The last gear in a toy's drive turns the wheel's axle, and must neither slip nor wander along it. The axle is 1.5 mm steel with a knurl and a 2.4 mm collar. Measured outward from the gear case's middle plane, a bearing boss ends at 2.15 mm, the collar reaches from 5.1 to 5.7 mm, and the case wall stands at 5.8 mm with a radius of 4.9 mm inside. An 8-tooth pinion of module 0.3, 20°, shifted out by 0.4 module, lies 5.4 mm from the axle between 3.85 and 5.65 mm. On the pinion's shaft, a wheel of 3.78 mm tip radius turns between 2.35 and 3.85 mm. With the motor stalled, the axle gets 4.7 mN m. Two go into each toy, 240,000 a year.

At 5.4 mm from an 8-tooth pinion, module 0.3 gives 28 teeth, shifted inward to match. I mould the gear in acetal, which runs well against a nylon pinion and grips a knurl.

The torque has to cross from plastic to steel: 4.7 mN m at a radius of 0.75 mm is 6.3 N. A toothed disc of 1.5 mm alone would give a short grip, so a hub extends it inward to 2.3 mm, and the 1.485 mm bore is 2.8 mm long in all. The hub can be only 2.9 mm across, because the neighbouring wheel's teeth pass 1.62 mm from the axle's centre. That leaves 0.17 mm.

The outer face has a recess 0.5 mm deep and 5.6 mm across. The axle's collar sits in it as the stop for pressing, so the gear lands at the right depth. The same recess hides the stub of the gate. The hub ends 0.15 mm from the bearing boss.

The model, in CadQuery:

```python
"""Output gear. z = 0 is the inner side of its teeth, 4.1 mm from the gear case's middle plane; +Z points outward."""

import math
import cadquery as cq

AXLE_GRIP = 1.485
MODULE, PRESSURE_ANGLE, SHIFT, PINION_ADDENDUM, BACKLASH = 0.3, 20, 0.4, 0.92, 0.05
PINION_TEETH = 8
OUTPUT_TEETH = 28
GEAR_FACE = 1.5
GATE_R, GATE_POCKET_W, GATE_POCKET_DEPTH = 2.1, 1.4, 0.5  # the gate's distance from the centre, the width of the room round it, and the depth that sinks its stub
OUTPUT_Y = 4.1
OUTPUT_HUB_Y = 2.3
OUTPUT_HUB_D = 2.9


def gear_outline(teeth):
    """Involute teeth, one of them on +X. Pinions are shifted out and wheels in by the same amount."""
    shift, angle = SHIFT if teeth == PINION_TEETH else -SHIFT, math.radians(PRESSURE_ANGLE)
    pitch = MODULE * teeth / 2
    base, root, tip = pitch * math.cos(angle), pitch + MODULE * (shift - 1.25), pitch + MODULE * (shift + (PINION_ADDENDUM if shift > 0 else 1))
    involute = lambda a: math.tan(a) - a
    half = lambda r: (MODULE * (math.pi / 2 + 2 * shift * math.tan(angle)) - BACKLASH / 2) / (2 * pitch) + involute(angle) - involute(math.acos(min(base / r, 1)))
    flank = [max(base, root + 0.05), (max(base, root) + tip) / 2, tip]

    def at(r, side, tooth):
        a = 2 * math.pi * tooth / teeth + side * half(r)
        return r * math.cos(a), r * math.sin(a)

    outline = cq.Workplane("XY").moveTo(*at(root, -1, 0))
    for k in range(teeth):
        outline = (
            outline.lineTo(*at(flank[0], -1, k))
            .threePointArc(at(flank[1], -1, k), at(tip, -1, k))
            .threePointArc(at(tip, 0, k), at(tip, 1, k))
            .threePointArc(at(flank[1], 1, k), at(flank[0], 1, k))
            .lineTo(*at(root, 1, k))
            .threePointArc(at(root, 0, k + 0.5), at(root, -1, (k + 1) % teeth))
        )
    return outline.close()


hub = cq.Workplane("XY").circle(OUTPUT_HUB_D / 2).extrude(-(OUTPUT_Y - OUTPUT_HUB_Y))

# the recess takes the axle's collar and the gate's stub
result = (
    gear_outline(OUTPUT_TEETH)
    .extrude(GEAR_FACE)
    .union(hub)
    .faces(">Z")
    .workplane(origin=(0, 0, GEAR_FACE))
    .cboreHole(AXLE_GRIP, 2 * GATE_R + GATE_POCKET_W, GATE_POCKET_DEPTH)
)
```
